- Closes the lower end of a press's hollow ram rod and passes the thrust on. Datum: the rod's end face.
- Rod: 89.9 mm outside; flat end face from 70.8 to 87.5 mm diameter; seal bore 69.8 mm up to 4.5 mm; M68x2 thread from there to 23 mm.
- Inside the rod: oil at 600 bar.
- From below, a 75 mm saddle pushes with 736 kN. Its spigot is 24.9 mm in diameter and 20 mm long, with a locking groove 10 mm from the face. It must be exchangeable.
- An M10 bolt comes up through the middle and pulls a 52 mm spring nut on to the nose's top, against a return spring that pulls it away with up to 2.6 kN. Its head, 16 mm across flats and 6.4 mm high, sits on a 1 mm sealing ring, hidden above the spigot.
- 500 a year.

The thrust must not go through the thread. A shoulder of the rod's diameter bears on its end face instead. Oil pushes down with π/4 x 69.8² x 60 = 230 kN, so the face carries 736 - 230 = 506 kN on 2,076 mm², or 244 MPa. That calls for 42CrMo4. The M68x2 thread only holds the nose against the oil.

A 65 mm neck, 5 mm long, lies between shoulder and thread. A 3 mm O-ring on it is squeezed to 2.4 mm in the seal bore, so oil is stopped after the thread.

Below the shoulder the nose narrows to 75 mm, the saddle's size. One 25 mm bore, 31 mm deep, takes first the bolt head and then the spigot, with 3.6 mm between them. A radial M8 hole 10 mm up takes the saddle's set screw, and two 8 mm holes in the underside take a pin spanner. The piece is turned, drilled and chromed.

The part in OpenSCAD (millimetres):

```openscad
/* Rod nose. z = 0 is its underside, and the rod's end face lies at z = 40.
   Its O-ring lies on the neck, outside the thread, and the shoulder shuts it in. */

$fn = 96;

PLAY = 0.1;
ROD_D = 90;
NOSE_D = 75;
NOSE_H = 40;
NOSE_THREAD = 68;
NOSE_NECK = 65;
NOSE_TOP = 62;
ANCHOR_SEAT = 31;
SPIGOT = 25;
SPIGOT_SCREW = 10;
ROD_GROUND = ROD_D - PLAY;

d = ROD_GROUND;
eps = 0.01;

// half section, given as [diameter, z]
section = [
    [SPIGOT, 0],
    [NOSE_D - 2, 0],
    [NOSE_D, 1],
    [NOSE_D, NOSE_H - 12],
    [d, NOSE_H - 5],
    [d, NOSE_H],
    [NOSE_NECK, NOSE_H],
    [NOSE_NECK, NOSE_H + 5],
    [NOSE_THREAD, NOSE_H + 5],
    [NOSE_THREAD, NOSE_TOP - 1.5],
    [NOSE_THREAD - 3, NOSE_TOP],
    [10.5, NOSE_TOP],
    [10.5, ANCHOR_SEAT],
    [SPIGOT, ANCHOR_SEAT],
];

module nose() {
    rotate_extrude($fn = 192)
        polygon([for (p = section) [p[0] / 2, p[1]]]);
}

module saddle_screw() {
    translate([0, NOSE_D / 2 - 26, SPIGOT_SCREW])
        rotate([-90, 0, 0])
            cylinder(d = 8, h = 26 + eps);
}

module pin_spanner() {
    for (x = [-25, 25])
        translate([x, 0, -eps])
            cylinder(d = 8, h = 10 + eps);
}

difference() {
    nose();
    saddle_screw();
    pin_spanner();
}
```
